We need 2,000 brackets a year to hold a centrifugal fan in the air duct of a cabinet cooler, with the motor's mounting face 87 mm in front of a flat steel plate and the wheel between the two, blowing outward all round. The motor has four M4 threads on a 58 mm circle, and its 220 mm wheel fills the space from 22 to 71 mm from the mounting face, toward the plate; measured from the fan's axis, the plate offers M4 studs at x ±157, y ±26 and x ±127, y ±72, and its inlet ring leaves 2.5 mm of radial gap to the wheel's eye. Motor and wheel weigh 1.4 kg and turn at 2,600 rpm near a compressor at 2,850 rpm, a 5.7 mm lead leaves the motor toward one short end, and the whole assembly must pass a 340 × 234 mm window and stay within 115 mm of the plate.

The wheel sits between motor and plate, so the bracket has to bridge it without boxing in the air. I chose a channel on six legs, laser-cut from 1.52 mm galvanised steel and bent ten times.

The legs face two ways. Two end legs, 72 mm wide, are stiff across the channel; four side legs, 26 mm wide, are stiff along it. The aim is a lowest natural frequency above the fan's 43 Hz and the compressor's 47.5 Hz, which is to be tested on a unit.

Between the side legs the flanges are only 17 mm high, which leaves 5 mm under the wheel's back plate. Over its feet the bracket measures 334 × 164 mm, so it passes the window.

The stud holes are 5.5 mm. On M4 studs that gives 0.75 mm of shift each way to centre the wheel, and still leaves 1.75 mm at the inlet ring. Two pairs of slots take cable ties, and a 14 mm grommet hole in one end leg leads the cable out below the wheel.

CAD program (build123d, mm):

```python
"""Inside fan bracket."""

import math
from build123d import *

HEAVY = 1.52
BEND_R = 1.5
M4_HOLE = 4.5
INSIDE_FAN = dict(d=220, high=71, eye=159, blades=11, z=905, amps=0.4, half=145)
MOTOR_CIRCLE = 58
RING_H = 18
RING_LAP = 2
BRACKET_W, BRACKET_FLANGE, BRACKET_KNEE_R, BRACKET_RELIEF = 120, 17, 10, 5
END_LEG_W, SIDE_LEG_W, BRACKET_FOOT, STUD_OUT, STUD_PITCH, STUD_HOLE = 72, 26, 22, 12, 52, 5.5
TIE_XS = (-75, -112)
BRACKET_GROMMET_Z = 14
GROMMET_HOLE = 14
CUT = Mode.SUBTRACT


def folded(plane, points, t, radius=BEND_R):
    """Section of a bent sheet. The points run along one face, with the metal on their left."""
    points = [Vector(p) for p in points]
    ways = [(b - a).normalized() for a, b in zip(points, points[1:])]
    lefts = [Vector(-w.Y, w.X) for w in ways]
    with BuildSketch(plane) as section:
        with BuildLine():
            for face in (0, t):
                here = points[0] + lefts[0] * face
                for corner, a, b in zip(points[1:], lefts, lefts[1:]):
                    to_centre = radius + t if a.cross(b).Z > 0 else -radius
                    centre, r = corner + (a + b) * (to_centre / (1 + a.dot(b))), face - to_centre
                    Line(here, centre + a * r)
                    here = centre + b * r
                    ThreePointArc(centre + a * r, centre + (a + b).normalized() * r, here)
                Line(here, points[-1] + lefts[-1] * face)
            for k in (0, -1):
                Line(points[k], points[k] + lefts[k] * t)
        make_face()
    return section.sketch


def circles(plane, points, d):
    with BuildSketch(plane) as sketch:
        with Locations(*points):
            Circle(d / 2)
    return sketch.sketch


def oblongs(plane, points, w, h, r=0):
    with BuildSketch(plane) as sketch:
        with Locations(*points):
            RectangleRounded(w, h, r) if r else Rectangle(w, h)
    return sketch.sketch


def polar(r, angle):
    return r * math.cos(math.radians(angle)), r * math.sin(math.radians(angle))


def square_on(circle):
    return [polar(circle / 2, 45 + 90 * k) for k in range(4)]


def both_sides(x, zs):
    return [(s * x, z) for s in (-1, 1) for z in zs]


def fan_reach(fan):
    """From the plate that carries the inlet ring to the motor's mounting face."""
    return fan["high"] + RING_H - RING_LAP


def bracket_studs(fan):
    """Two under each end leg of a fan's bracket, one under each side leg."""
    x, y = fan["half"] - BRACKET_RELIEF - SIDE_LEG_W / 2, BRACKET_W / 2 + STUD_OUT
    return both_sides(fan["half"] + STUD_OUT, (-STUD_PITCH / 2, STUD_PITCH / 2)) + both_sides(x, (-y, y))


def hat(plane, half, high):
    """Section of a fan bracket through two opposite legs and their feet."""
    x, foot = half - HEAVY, half + BRACKET_FOOT
    return folded(plane, [(foot, high), (x, high), (x, 0), (-x, 0), (-x, high), (-foot, high)], HEAVY)


fan = INSIDE_FAN

half, z = fan["half"], fan_reach(fan)
length = 2 * (half - BRACKET_RELIEF)
with BuildPart() as bracket:
    extrude(hat(Plane.YZ, BRACKET_W / 2, z), length / 2, both=True)
    extrude(oblongs(Plane.XZ, [(0, BRACKET_FLANGE + z / 2)], length - 2 * SIDE_LEG_W, z, BRACKET_KNEE_R), BRACKET_W, both=True, mode=CUT)  # room for the wheel
    extrude(hat(Plane.XZ, half, z), END_LEG_W / 2, both=True)
    extrude(circles(Plane.XY, square_on(MOTOR_CIRCLE), M4_HOLE), -HEAVY, mode=CUT)
    extrude(circles(Plane.XY.offset(z), bracket_studs(fan), STUD_HOLE), -HEAVY, mode=CUT)
    extrude(oblongs(Plane.XY, [(u, v) for u in TIE_XS for v in (-4, 4)], 6, 3), -HEAVY, mode=CUT)  # bridges for the lead's ties
    extrude(circles(Plane.YZ.offset(-half), [(0, BRACKET_GROMMET_Z)], GROMMET_HOLE), HEAVY, mode=CUT)

result = bracket.part
```
